One of these stands on each side of a humanoid's chest and carries the shoulder's first drive. From the shoulder axis, the floor plate lies 307 mm below and the top plate 69 above; both are screwed on with M3 at 22 mm in front, on the axis and 22 behind, and the floor plate also has 3 mm dowels at ±11. The drive bears on the inner face with an 80 mm body, a nose of 60 and four M4 threads on a 70 circle, at 45° to the vertical. A bulkhead meets the inner face 10 mm behind the axis, with M4 threads 85, 175 and 265 below it. Outside sits an electronic box of 40 × 70 mm that must shed up to 25 W; its M3 threads are 105 and 155 below the axis, and its 4 mm cable crosses about 36 in front. The arm loads the drive with 50 N m in any direction. Yearly need: 300.

A 6 mm plate of 6061 does three jobs: it carries the drive, ties floor to top and spreads the box's heat. The arm's sideways moment is the one that counts. If its 50 N m split evenly up and down, 25 N m bend the 46 mm of plate left beside the 60 mm bore, which gives about 90 MPa.

I make the outline the same to front and back, 116 mm wide at most and 60 at both ends, where only the end screws and dowels sit. One piece then serves both sides when turned round. The price is a second row of bulkhead holes and a second window. Each window is 20 × 120 mm; the front one passes the box's cable.

The M3 threads and dowel holes in the ends have only 1.5 mm of metal beside them, so they are drilled in a jig. The rest is milled from the side on which the drive bears.

CAD program (build123d, mm):

```python
"""Torso side, in its place on the left. y and z count from the shoulder's axis, to the back and up; x counts outward from the chest's middle, so the inner face lies at x = 98.
It is the same to front and back, so one piece serves both sides."""

import math
from collections import namedtuple
from build123d import *

SHOULDER_Y = 10
SHOULDER_Z = 1325
TORSO_Y = 20                    # middle of the bulkhead's thickness


def outline(corners):
    """A face through the corners (u, v) or (u, v, radius)."""
    points, ends, edges = [Vector(*c[:2]) for c in corners], [], []
    for k, (corner, p) in enumerate(zip(corners, points)):
        a, b = (points[k - 1] - p).normalized(), (points[(k + 1) % len(points)] - p).normalized()
        r, half = corner[2] if len(corner) > 2 else 0, math.radians(a.get_angle(b)) / 2
        ends.append((p + a * (r / math.tan(half)), p + (a + b).normalized() * (r / math.sin(half) - r), p + b * (r / math.tan(half))))
    for (start, middle, end), following in zip(ends, ends[1:] + ends[:1]):
        edges += [Edge.make_three_point_arc(start, middle, end)] if (end - start).length > 1e-6 else []
        edges += [Edge.make_line(end, following[0])] if (following[0] - end).length > 1e-6 else []
    return Face(Wire(edges))


def oblong(u0, u1, v0, v1, r=0):
    return outline([(u0, v0, r), (u1, v0, r), (u1, v1, r), (u0, v1, r)])


def polar(r, angle):
    return r * math.cos(math.radians(angle)), r * math.sin(math.radians(angle))


def pattern(circle, count, start=0):
    return [polar(circle / 2, start + 360 * k / count) for k in range(count)]


def point(axis, spot, level):
    """Sketches across x are drawn in (y, z), across y in (x, z) and across z in (x, y)."""
    return Vector(*{"x": (level, *spot), "y": (spot[0], level, spot[1]), "z": (*spot, level)}[axis])


def prism(axis, sketch, start, end):
    plane = {"x": Plane.YZ.offset(start), "y": Plane.XZ.offset(-start), "z": Plane.XY.offset(start)}[axis]
    return Solid.extrude(sketch.moved(plane.location), point(axis, (0, 0), end - start))


def pad(axis, sketch, start, end):
    add(prism(axis, sketch, start, end))


def pocket(axis, sketch, start, end):
    add(prism(axis, sketch, start, end), mode=Mode.SUBTRACT)


def rounds(axis, spots, d, start, end):
    return [Solid.make_cylinder(d / 2, abs(end - start), Plane(point(axis, spot, start), z_dir=point(axis, (0, 0), end - start))) for spot in spots]


def holes(axis, spots, d, start, end):
    add(rounds(axis, spots, d, start, end), mode=Mode.SUBTRACT)


CLEAR = {2: 2.4, 2.5: 2.9, 3: 3.4, 4: 4.5, 5: 5.5, 6: 6.6, 8: 9}            # clearance holes
COUNTERBORE = {2: 4.6, 2.5: 5, 3: 6, 4: 7.5, 5: 9.5, 6: 11, 8: 14}
LEAD_IN = 0.4
TIGHT = 0.02                    # a dowel's hole is reamed this much under in one piece and over in the other


def cones(axis, spots, d0, d1, start, end):
    return [Solid.make_cone(d0 / 2, d1 / 2, abs(end - start), Plane(point(axis, spot, start), z_dir=point(axis, (0, 0), end - start))) for spot in spots]


def screw_holes(axis, spots, m, face, head, through):
    """Clearance holes from the face, counterbored down to where the head bears, or countersunk if that is None."""
    holes(axis, spots, CLEAR[m], face, through)
    if head is None:
        add(cones(axis, spots, 2.24 * m, CLEAR[m], face, face + math.copysign(1.12 * m - CLEAR[m] / 2, through - face)), mode=Mode.SUBTRACT)
    elif head != face:
        holes(axis, spots, COUNTERBORE[m], face, head)


def seat(axis, spot, d, face, floor, stock=0):
    """A bore with a lead-in at its mouth. stock: what grinding takes out."""
    holes(axis, [spot], d - stock, face, floor)
    add(cones(axis, [spot], d + 2 * LEAD_IN, d - stock, face, face + math.copysign(LEAD_IN + stock / 2, floor - face)), mode=Mode.SUBTRACT)


Unit = namedtuple("Unit", "d rear bore nose bearing mount output pilot air_gap hub board gear stator brake")
SMALL = Unit(80, 80, 60, 60, (40, 51, 5), (70, 4, 4), (30, 4, 6), 22, 38, 28, 50, 12, 16, 0)
SHOULDER = SMALL._replace(gear=8, brake=8)


def mount_spots(u):
    return pattern(u.mount[0], u.mount[2], 180 / u.mount[2])


def mounting(u, axis, spot, face, far, head):
    """In a bracket: the seat of a unit's nose and its screw holes, from the face that the unit bears on; the heads sit at head."""
    seat(axis, spot, u.nose, face, far)
    screw_holes(axis, [(spot[0] + a, spot[1] + b) for a, b in mount_spots(u)], u.mount[1], far, head, face)


DECK_Z = 1010
PLATE = 8
SIDE_X, SIDE, TOP_Z = 98, 6, 1394
FRAME_SCREWS = [(s * (SIDE_X + SIDE / 2), SHOULDER_Y + y) for s in (1, -1) for y in (-22, 0, 22)]      # through deck and top plate into the sides
SIDE_DOWEL, SIDE_DOWELS = 3, [(s * (SIDE_X + SIDE / 2), SHOULDER_Y + y) for s in (1, -1) for y in (-11, 11)]
FLANK_Z, FLANK_TAPS = 1195, [(0, -25), (0, 25)]      # the electronic box sits outside the plate, which cools it
BULKHEAD_SCREWS = [(TORSO_Y, z) for z in (1060, 1150, 1240)]

low, top = DECK_Z + PLATE - SHOULDER_Z, TOP_Z - SHOULDER_Z
with BuildPart() as part:
    pad("x", outline([(30, low), (46, low + 40, 40), (58, -120, 60), (52, 30, 30), (30, top), (-30, top), (-52, 30, 30), (-58, -120, 60), (-46, low + 40, 40), (-30, low)]), SIDE_X, SIDE_X + SIDE)
    mounting(SHOULDER, "x", (0, 0), SIDE_X, SIDE_X + SIDE, SIDE_X + SIDE)
    holes("x", [(s * (y - SHOULDER_Y), z - SHOULDER_Z) for y, z in BULKHEAD_SCREWS for s in (1, -1)], CLEAR[4], SIDE_X, SIDE_X + SIDE)
    for s in (1, -1):
        pocket("x", oblong(*sorted((22 * s, 42 * s)), -190, -70, 9), SIDE_X, SIDE_X + SIDE)
    spots = [(x, y - SHOULDER_Y) for x, y in FRAME_SCREWS if x > 0]
    holes("z", spots, 3, low, low + 11)
    holes("z", spots, 3, top, top - 11)
    holes("z", [(x, y - SHOULDER_Y) for x, y in SIDE_DOWELS if x > 0], SIDE_DOWEL + TIGHT, low, low + 9)
    holes("x", [(y, FLANK_Z - SHOULDER_Z + z) for y, z in FLANK_TAPS], CLEAR[3], SIDE_X, SIDE_X + SIDE)

result = part.part
```
